- Four of these, one per corner, hang a sheet cover under a positioner's cradle plate; 800 a year.
- Sizes from the cover's middle. Cover: 260 by 250 outside, its four corners cut off at 45° by 33. Its upper rim meets the plate's underside, and this piece is welded to it there.
- Plate: 250 deep, so nothing may show past 125 to front or back. Sideways there is room to 175.
- One side of the cover has a cable slot up to the rim, 22 to each side of the middle.
- The cover weighs between 5 and 6 kg, is swung 90° both ways, and gets knocked.
- It is taken off from below, past its own walls.

The cut corners leave unused room under the plate, so that is where the ear goes. It is a flat piece of 2 mm DC01, laser-cut and tumbled. Being flat, it turns over to serve left and right corners alike.

Its inner edge follows the cover round the corner: 32 mm along the side and 38 along the cut. Welded on both, it can't fold about a single seam when the cover is knocked. It begins 60 from the middle, well away from the cable slot, and reaches 145 sideways and 125 to the front, flush with the plate.

One 6.6 mm hole for an M6 screw lies at (136, 106), 14 mm from the cut wall. That gives a button head and its key a straight way up from below. The outline would end in a sharp sliver along the cut, so the tip is squared off 6 mm wide.

The part in CadQuery (millimetres):

```python
"""Rotation cover ear."""

import cadquery as cq

CLEAR = {5: 5.5, 6: 6.6, 8: 9, 10: 11, 12: 13.5, 16: 17.5}
CRADLE_D = 250
SHEET_T = 2
HOOD_W = 260
HOOD_CORNER = 33
EAR_X = 145
EAR_Y = 60
EAR_TIP = 6
EAR_SCREW = (136, 106)
HOOD_FRONT = HOOD_W - 2 * HOOD_CORNER


EAR_OUTLINE = [
    (HOOD_W / 2, EAR_Y), (EAR_X, EAR_Y), (EAR_X, CRADLE_D / 2), (HOOD_FRONT / 2 + EAR_TIP, CRADLE_D / 2),
    (HOOD_FRONT / 2 + EAR_TIP, CRADLE_D / 2 - EAR_TIP), (HOOD_W / 2, CRADLE_D / 2 - HOOD_CORNER),
]

result = (
    cq.Workplane("XY")
    .polyline(EAR_OUTLINE).close()
    .moveTo(*EAR_SCREW).circle(CLEAR[6] / 2)
    .extrude(SHEET_T)
)
```
